One person carries an induction heater's cabinet by a single handle on its top, often in work gloves, so that the handle takes the whole weight of 160 N. The top is 1 mm steel sheet, 200 mm wide and 430 deep, with two holes for M6 on its middle line, 122 mm before and behind its centre; a steel channel under each hole spreads the pull, and both holes can be reached from inside while the cover is off. The cabinet stands in a bay that leaves 115 mm above the top, in a dry workshop, and 1,000 are built a year.

The handle is an arch over both holes, 284 mm long, 32 wide and 52 high, moulded in glass-filled nylon. Its opening is 40 mm high and level over 144 mm, which takes gloved fingers.

A solid bar of 32 x 12 mm would cool slowly and sink. The arch is therefore hollow from below, with side walls of 2.7 mm at the grip, and ribs every 29.5 mm, 2.2 to 2.4 mm thick there, brace them against the squeeze of the hand.

In each foot an M6 nut drops through a well at least 14.2 mm wide onto a seat 10 mm above the sole. A 10.4 mm hexagon keeps it from turning while the screw is driven from inside. The nut's chamfered face bears on a ring 8.9 mm across, less the 6.6 mm hole, so lifting presses the seat against it with 80 N / 28 mm² = 2.9 MPa, which is little for this nylon.

The hollows open downward, the wells upward, and the sides lean by 1 degree, so the mould needs no slides. A grip strip 18 mm wide is sunk 0.6 mm into the back.

The part in build123d (millimetres):

```python
"""Carry handle."""

import math
from build123d import *

CLEAR = {3: 3.4, 4: 4.5, 5: 5.5, 6: 6.6, 8: 9}
HANDLE_L, HANDLE_W, HANDLE_H, HANDLE_FOOT, HANDLE_BAR = 284, 32, 52, 38, 12
HANDLE_SHOULDER, HANDLE_LEAN, HANDLE_ROUND = 66, 13, 2.5
HANDLE_SCREWS, HANDLE_WELL_D = 244, 15.5
HANDLE_WALL, HANDLE_KNEE_T, HANDLE_RIB_T, HANDLE_POCKETS, HANDLE_POCKET_PITCH = 3, 1.2, 1.4, 7, 29.5
HANDLE_NUT_Z, HANDLE_NUT_AF, HANDLE_NUT_H, BOSS_RIB_T = 10, 10.4, 5, 2.4
HANDLE_POCKET_R, HANDLE_INSIDE_R, BOSS_ROOT_R = 2.5, 1.4, 1.2
GRIP_W, GRIP_DEPTH, GRIP_FOOT, GRIP_DIMPLE, GRIP_PIP = 18, 0.6, 4.5, 13, 5
ON = (Align.CENTER, Align.CENTER, Align.MIN)
CUT = Mode.SUBTRACT


def down(x, y, z):
    return Location(Plane((x, y, z), x_dir=(1, 0, 0), z_dir=(0, 0, -1)))


def column(spot, apart):
    return [(spot[0], spot[1] + way * apart / 2) for way in (-1, 1)]


def rod(d, z0, z1, at=((0, 0),), mode=Mode.ADD):
    """Round bosses, or holes, from z0 to z1 at each place."""
    with Locations(*at), Locations((0, 0, z0)):
        Cylinder(d / 2, z1 - z0, align=ON, mode=mode)


def pad(w, h, r, z0, z1, at=((0, 0),), draft=0, mode=Mode.ADD):
    """Pads with round corners; with draft they narrow from z0 toward z1."""
    with BuildSketch(Plane.XY.offset(z0)) as outline, Locations(*at):
        RectangleRounded(w, h, r)
    extrude(outline.sketch, z1 - z0, taper=draft, mode=mode)


def peg(d, z0, z1, at=((0, 0),), draft=1, mode=Mode.ADD):
    """Moulded bosses or cored holes that narrow from z0 toward z1."""
    with Locations(*at), Locations(Pos(0, 0, z0) if z1 > z0 else down(0, 0, z0)):
        Cone(d / 2, d / 2 - abs(z1 - z0) * math.tan(math.radians(draft)), abs(z1 - z0), align=ON, mode=mode)


def turned(profile, mode=Mode.ADD):
    """A revolve of (radius, z) corners about z."""
    revolve(Face(Wire.make_polygon([(r, 0, z) for r, z in profile])), Axis.Z, mode=mode)


def spigot(profile, mode=Mode.ADD):
    """A revolve of all that lies between a profile and the axis."""
    turned([(0, profile[0][1]), *profile, (0, profile[-1][1])], mode)


def arch(end, shoulder, top, lean):
    """The side outline of the carry handle or of its opening: feet at +-end, level between +-shoulder."""
    with BuildSketch(Plane.YZ) as outline:
        with BuildLine():
            for way in (-1, 1):
                Bezier((way * end, 0), (way * (end - lean), 0.66 * top), (way * (shoulder + 0.58 * (end - shoulder)), top), (way * shoulder, top))
            Line((-shoulder, top), (shoulder, top))
            Line((-end, 0), (end, 0))
        make_face()
    return outline.sketch


HANDLE_HOLES = column((0, 0), HANDLE_SCREWS)


def handle_back(sunk=0):
    return arch(HANDLE_L / 2 - sunk, HANDLE_SHOULDER, HANDLE_H - sunk, HANDLE_LEAN)


def handle_opening(eased=0):
    return arch(HANDLE_L / 2 - HANDLE_FOOT + eased, HANDLE_SHOULDER + 6, HANDLE_H - HANDLE_BAR + eased, 1.5)


def handle_cell(length, at):  # one pocket, rounded where its walls meet the handle's back
    with BuildPart() as cell:
        pad(HANDLE_W - 2 * HANDLE_WALL, length, HANDLE_POCKET_R, 0, HANDLE_H, [at], draft=0.6)
        extrude(Pos(-HANDLE_W / 2, 0) * handle_back(HANDLE_WALL), HANDLE_W, dir=(1, 0, 0), mode=Mode.INTERSECT)
        roof = [edge for face in cell.faces() if face.normal_at().Z > 0.1 for edge in face.edges()]
        fillet([edge for edge in roof if roof.count(edge) == 1 and edge.center().Z > 1], HANDLE_INSIDE_R)
    return cell.part


def handle_foot_cell(at, hole):  # it leaves a boss round the screw, its nut and the well, with a rib to each wall
    room = handle_cell(HANDLE_FOOT, at)
    with BuildPart() as boss:
        spigot([(5.9, 0), (6, HANDLE_NUT_Z / 2), (9.4, HANDLE_NUT_Z + HANDLE_WALL), (9.9, HANDLE_H)])
    with BuildPart() as cell:
        add(room)
        with Locations(hole):
            add(boss.part, mode=CUT)
        fillet(cell.faces().filter_by(GeomType.EXTRUSION)[0].inner_wires()[0].edges(), BOSS_ROOT_R)
        pad(HANDLE_FOOT - 2, BOSS_RIB_T, 0.6, HANDLE_H, HANDLE_NUT_Z + HANDLE_NUT_H - 1, [Pos(*hole) * Rot(0, 0, turn) for turn in (0, 90)], draft=0.6, mode=CUT)
    return cell.part


def handle_pockets():
    grip, feet = GridLocations(0, HANDLE_POCKET_PITCH, 1, HANDLE_POCKETS).locations, column((0, 0), HANDLE_L - HANDLE_FOOT + 2 * HANDLE_KNEE_T)
    return [handle_cell(HANDLE_POCKET_PITCH - HANDLE_RIB_T, at) for at in grip] + [handle_foot_cell(at, hole) for at, hole in zip(feet, HANDLE_HOLES)]


narrow, pockets = HANDLE_W / 2 - (HANDLE_H + 1) * math.tan(math.radians(1)), handle_pockets()
with BuildPart() as strip:  # the sunk grip strip along the back, with the sprue's pip in a dimple at its middle; without its leather grain
    pad(GRIP_W, HANDLE_L + 10, 1, HANDLE_H + 1, 0, draft=1)
    extrude(handle_back(GRIP_DEPTH), HANDLE_W, both=True, mode=CUT)
    peg(GRIP_DIMPLE, HANDLE_H, HANDLE_H - 2 * GRIP_DEPTH, draft=30)
    peg(GRIP_PIP, HANDLE_H - 2 * GRIP_DEPTH, HANDLE_H + 1, mode=CUT)
with BuildPart() as recesses:  # the strip ends in a deeper field on each foot
    pad(GRIP_W - 2, 4 * GRIP_FOOT, 0.5, HANDLE_H / 3, 0, column((0, 0), HANDLE_L + 2 * GRIP_FOOT), draft=1)
    extrude(handle_back(2 * GRIP_DEPTH), HANDLE_W, both=True, mode=CUT)
with BuildPart() as handle:
    extrude(handle_back(), HANDLE_W, both=True)
    extrude(handle_opening(), HANDLE_W, both=True, mode=CUT)
    with BuildSketch(Plane.XZ):
        Polygon((-HANDLE_W / 2, 0), (HANDLE_W / 2, 0), (narrow, HANDLE_H + 1), (-narrow, HANDLE_H + 1), align=None)
    extrude(amount=HANDLE_L, both=True, mode=Mode.INTERSECT)
    fillet([e for e in handle.edges() if abs(e.center().X) > narrow - 1 and e.center().Z > 1], HANDLE_ROUND)
    add(strip.part, mode=CUT)
    add(recesses.part, mode=CUT)
    add(pockets, mode=CUT)
    peg(HANDLE_WELL_D, HANDLE_H, HANDLE_NUT_Z + HANDLE_NUT_H, HANDLE_HOLES, mode=CUT)
    with BuildSketch(Plane.XY.offset(HANDLE_NUT_Z + HANDLE_NUT_H)), Locations(*HANDLE_HOLES):
        RegularPolygon(HANDLE_NUT_AF / 2, 6, major_radius=False)
    extrude(amount=-HANDLE_NUT_H, taper=1, mode=CUT)
    rod(CLEAR[6], 0, HANDLE_NUT_Z, HANDLE_HOLES, CUT)

result = handle.part
```
